Four of these make up the iron of a motor's rotor, filling 300 mm between two end rings on a 44.975 shaft under a lock nut, so 1,600 are needed a year. Each carries six ferrite arcs of 0.44 T, 54° wide, 74.5 long, with inner and outer diameters of 83.1 and 107, glued on with their angle stepped 2.5° from one pack to the next, and passes its quarter of 150 Nm to a 14 × 9 × 63 round-ended key that stands 3.5 proud of the 45 mm shaft, at up to 3,000 rpm.

The magnets' field is nearly steady in this iron, so it can be solid: S355, turned to 83 outside and 75 long, with a broached keyway. A plain round outside lets the magnets be glued at any angle, so one part serves all four places in spite of the steps.

The 45 bore slides on with 0.025 of play, which retaining compound fills. The keyway is 14.05 wide and clears the key's top by 0.3. It leaves 15.2 of iron above it; half a pole's flux, 0.44 T over 25 mm, makes about 0.7 T there, well below saturation.

A quarter of the peak torque is 37.5 Nm, or 1.7 kN at the shaft's surface. Over the key's 49 mm straight length and 3.5 height that is 10 MPa. Chamfers of 0.5 round the bore and the outside keep burrs there from holding the faces apart when the nut clamps them. The keyway's edges have none, so both its ends must be deburred after broaching.

CAD program (CadQuery, mm):

```python
"""Rotor pack."""

import cadquery as cq

LEAD_IN = 0.5
STACK_L = 300
PACKS, PACK_D, PACK_BORE = 4, 83, 45
PACK_KEY = (14, 9, 63, 5.5)
KEY_PLAY, KEY_ROOM = 0.05, 0.3
PACK_L = STACK_L / PACKS


def keyway_top(key, bore):
    return bore / 2 - key[3] + key[1] + KEY_ROOM


def keyway(key, bore, length):
    return cq.Workplane("XY").box(
        keyway_top(key, bore), key[0] + KEY_PLAY, length, centered=(False, True, False)
    )


result = (
    cq.Workplane("XY")
    .circle(PACK_D / 2)
    .circle(PACK_BORE / 2)
    .extrude(PACK_L)
    .edges("%CIRCLE")
    .chamfer(LEAD_IN)
    .cut(keyway(PACK_KEY, PACK_BORE, PACK_L))
)
```
